Background: a hand nut holds this threaded piece, which takes the gauge and shuts the nut over a fixed stem's head. Heights in mm from the nut's top face.

- Nut: mouth 24.5 down to -6, then M24 x 1.5 to -18
- Key: a radial screw at -3 whose dog, 2.5 across, reaches in to 11 from the axis
- Stem: head top at -16.5, 0.5 float wanted; journal 13.85 up to -11, with an O-ring 14.6 across between -14 and -12, needing a 14 bore; nose 11.2 across, ending at -7.6
- Gauge: G1/4; its face, 11 under a wide shoulder, must reach the nose
- Coned studs, 12 long, seal on a 2 mm bonded washer needing a 21 seat, and must not touch the nose with the nut pulled up
- 300 bar proof, 4.6 kN thrust
- Run home by hand
- 2,500 a year

The two kinds of stud fix the top. A gauge reaches the nose only if the flange is under 11 - 7.6 = 3.4 high. A coned stud enters 10 mm below the washer seat, so that seat must be at least 2.4 up. I make the flange 3 high and sink a 21 mm seat by 0.4, to 2.6.

It is turned from 303 bar, with pilot, thread and seal bore cut in one chucking to keep them true to each other. The 24.45 pilot centres it in the nut. A 21.6 neck gives the M24 thread its run-out, and the end at -16 leaves the 0.5 float.

The G1/4 thread runs 12.5 below the seat and opens into the 14 mm seal bore. A 14.8 lead-in slides over the O-ring without cutting it.

The dog's hole, 2.6 across and 1.5 deep, is drilled through the nut with the insert home, so it lines up. The flange needs no tool faces.

CAD program (FreeCAD, mm):

```python
"""Thread insert."""

import FreeCAD as App
import Part
from FreeCAD import Vector

G14 = 13.16
M24 = 24
EDGE = 0.5
NUT_Z = 41
HEAD_Z = 39
HEAD_H = 3.5
LEAD = 1  # chamfer at the start of the M24 thread
NUT_H = 18
LOCK_DROP = 3
BOSS_D, BOSS_H = 30, 3
SPOT_D, SPOT_DEPTH, MOUTH_D = 21, 0.4, 13.6  # flat seat for a G1/4 bonded washer, and countersink
PILOT_D, PILOT_L = 24.45, 5.5  # centres the insert in the nut's mouth
DOG_HOLE_D, DOG_HOLE_DEPTH = 2.6, 1.5  # drilled through the nut's radial hole, with the insert run home
NECK_D, NECK_L = 21.6, 3  # thread relief
SEAL_BORE, SEAL_LEAD_D, SEAL_LEAD_L = 14, 14.8, 1.2  # runs on the O-ring of the stem's journal, which makes the seat gas-tight
END_FLOAT = 0.5  # of the nut on the stem
INSERT_L = NUT_Z + NUT_H - HEAD_Z - HEAD_H - END_FLOAT
G14_DEPTH = 12.5
SEAL_BORE_L = INSERT_L + BOSS_H - SPOT_DEPTH - G14_DEPTH


def rim(part, d, z):
    """The round edge of that diameter at that height."""
    return [
        e
        for e in part.Edges
        if isinstance(e.Curve, Part.Circle) and abs(2 * e.Curve.Radius - d) < 0.01 and abs(e.Curve.Center.z - z) < 0.01
    ]


steps = []
for d, low, high in (
    (BOSS_D, 0, BOSS_H),
    (PILOT_D, -PILOT_L, 0),
    (NECK_D, -PILOT_L - NECK_L, -PILOT_L),
    (M24, -INSERT_L, -PILOT_L - NECK_L),
):
    steps.append(Part.makeCylinder(d / 2, high - low, Vector(0, 0, low)))
body = steps[0].multiFuse(steps[1:]).removeSplitter()
body = body.makeChamfer(EDGE, rim(body, BOSS_D, BOSS_H))
body = body.makeChamfer(LEAD, rim(body, M24, -INSERT_L))

# G1/4 female gauge port, ISO 228
spot_z = BOSS_H - SPOT_DEPTH
mouth_depth = (MOUTH_D - G14) / 2  # 90 degree countersink
body = body.cut(Part.makeCylinder(SPOT_D / 2, SPOT_DEPTH, Vector(0, 0, spot_z)))
body = body.cut(Part.makeCylinder(G14 / 2, INSERT_L + BOSS_H, Vector(0, 0, -INSERT_L)))
body = body.cut(Part.makeCone(G14 / 2, MOUTH_D / 2, mouth_depth, Vector(0, 0, spot_z - mouth_depth)))

# seal bore and its lead-in
body = body.cut(Part.makeCylinder(SEAL_BORE / 2, SEAL_BORE_L, Vector(0, 0, -INSERT_L)))
body = body.cut(Part.makeCone(SEAL_LEAD_D / 2, SEAL_BORE / 2, SEAL_LEAD_L, Vector(0, 0, -INSERT_L)))

# the dog's hole, cut from its floor out past the pilot
dog_floor = Vector(PILOT_D / 2 - DOG_HOLE_DEPTH, 0, -LOCK_DROP)
body = body.cut(Part.makeCylinder(DOG_HOLE_D / 2, DOG_HOLE_DEPTH + 1, dog_floor, Vector(1, 0, 0)))

result = body
Part.show(result)
```
